- Holds a steel pushing tip on a plunger, so that fingers can fit it, lift it out and store it. It carries none of the thrust.
- Datum: centre of the plunger's front face, x forward, z up.
- Tip: on the axis, foot at x 0; a 7 mm shank to x 3 with a 5.6 mm groove, then a 9 mm collar.
- Plunger: flange 2.2 mm thick behind the face, 18.6 mm wide, top at z 5.4. In front, a cradle 14.8 mm wide and 3 mm long, open upward, with a round floor down to z -7.4. Behind the flange, a 9.2 mm neck between two rails 14.8 mm apart, undersides at z -4.4.
- Channel walls 19 mm apart.
- Storage pocket: takes the part upside down, has ledges at the same distance as the rails' undersides, and a 2.6 mm nib at each side, from x 0.2 to 2.8, standing 1.4 mm into the cap.
- Cold, damp, gloved hands. 30,000 a year.

Springy fingers, a grip and a firm hold on the tip in one piece point to ABS, moulded round the tip's grooved shank.

A 3 mm plate, 14.4 mm wide with a rounded foot, lies in the cradle and centres the tip. Behind it a 2.4 mm groove slides over the flange. The groove widens downward and has lead-ins, so the part finds its place when pushed from above. The cap, 11 x 18 mm with an arched top, rests on the flange and gives the fingers something to pull.

Two fingers hang from the cap behind the flange, between neck and rails. They taper from 1.9 mm at the cap to 1.4 mm above their beads, which spreads the bending. Their beads stand 0.7 mm past the rails' inner faces and click under them; sloped flanks let them spring in and out. The same beads hold the part in its pocket, where a 3 mm notch at each side of the cap takes the nibs.

CAD program (CadQuery, mm):

```python
"""Adapter carrier."""

import cadquery as cq

PLAY = 0.2  # on each side of the plate in the cradle, and in all for the flange in its groove
FIT = 0.1  # past the ends of the pocket's nibs, and between beads and rails
DOCK_Z = 1.4
FLANGE_T = 2.2
FLANGE_TOP = 5.4
CRADLE_W = 14.8
LEDGE = -4.4
LEAD_IN = 0.8
CAP_START, CAP_END, CAP_W, CAP_UNDER, CAP_EDGE, CAP_TOP = -4.6, 6.4, 18, FLANGE_TOP, 8.4, 10
CARRIER_W, PLATE_T, GAP_W = CRADLE_W - 2 * PLAY, 3, FLANGE_T + PLAY
FINGER_ROOT, FINGER_END, BEAD = 1.9, 1, 0.7
TIP_SHANK, TIP_GROOVE = 7, (5.6, 1.1)


def both_sides(half):
    return half + [(-x, y) for x, y in reversed(half)]


def carrier_gap():
    """The groove that slides over the plunger's flange, with its lead-ins, and the notches that locate the cap in the storage pocket."""
    foot, mouth = -CARRIER_W / 2, GAP_W / 2 + 0.12
    groove = (
        cq.Workplane("XZ", origin=(-GAP_W / 2, 0, 0))
        .polyline(both_sides([(mouth + LEAD_IN, foot - 0.1), (mouth, foot + 1.2), (GAP_W / 2, CAP_UNDER)]))
        .close()
        .extrude(CAP_W, both=True)
    )
    notches = (
        cq.Workplane("XY", origin=(0, 0, CAP_UNDER))
        .pushPoints([(PLATE_T / 2, side * (CARRIER_W / 2 + 2)) for side in (1, -1)])
        .rect(PLATE_T, 4)
        .extrude(DOCK_Z + FIT)
    )
    return groove.union(notches)


side, crest, catch = CARRIER_W / 2, CRADLE_W / 2 + BEAD, LEDGE - BEAD - FIT
finger = [(side - FINGER_ROOT, CAP_UNDER), (side - PLAY - FINGER_END, -side), (side - PLAY, -side), (crest, catch - 0.25), (crest, catch),
          (side, catch + crest - side), (side, CAP_UNDER)]

arch = (
    cq.Workplane("YZ")
    .moveTo(-CAP_W / 2, CAP_EDGE)
    .threePointArc((0, CAP_TOP), (CAP_W / 2, CAP_EDGE))
    .lineTo(CAP_W / 2, 0)
    .lineTo(-CAP_W / 2, 0)
    .close()
    .extrude(10, both=True)
)
cap = (
    cq.Workplane("XY", origin=((CAP_START + CAP_END) / 2, 0, CAP_UNDER))
    .placeSketch(cq.Sketch().rect(CAP_END - CAP_START, CAP_W).vertices().fillet(0.8))
    .extrude(CAP_TOP - CAP_UNDER + 1, taper=1.5)
    .intersect(arch)
    .faces(">Z")
    .edges()
    .fillet(0.5)
)

# a plate that lies in the plunger's cradle
plate = (
    cq.Workplane("XY", origin=(PLATE_T / 2, 0, CAP_UNDER))
    .rect(PLATE_T, CARRIER_W)
    .extrude(-CAP_UNDER - side, taper=0.6)
    .faces("<Z")
    .edges("|X")
    .fillet(side - 0.3)
)

# two fingers, whose beads click under the plunger's rails or into the storage pocket
fingers = (
    cq.Workplane("YZ", origin=(CAP_START, 0, 0))
    .polyline(finger)
    .close()
    .polyline([(-y, z) for y, z in finger])
    .close()
    .extrude(-CAP_START - GAP_W)
)

carrier = cap.union(plate).union(fingers).cut(carrier_gap())

# moulded round the tip's grooved shank
land = (PLATE_T - TIP_GROOVE[1]) / 2
carrier = carrier.cut(cq.Workplane("YZ").circle(TIP_GROOVE[0] / 2).extrude(PLATE_T))
for start in (0, PLATE_T - land):
    carrier = carrier.cut(cq.Workplane("YZ", origin=(start, 0, 0)).circle(TIP_SHANK / 2).extrude(land))

result = carrier
```
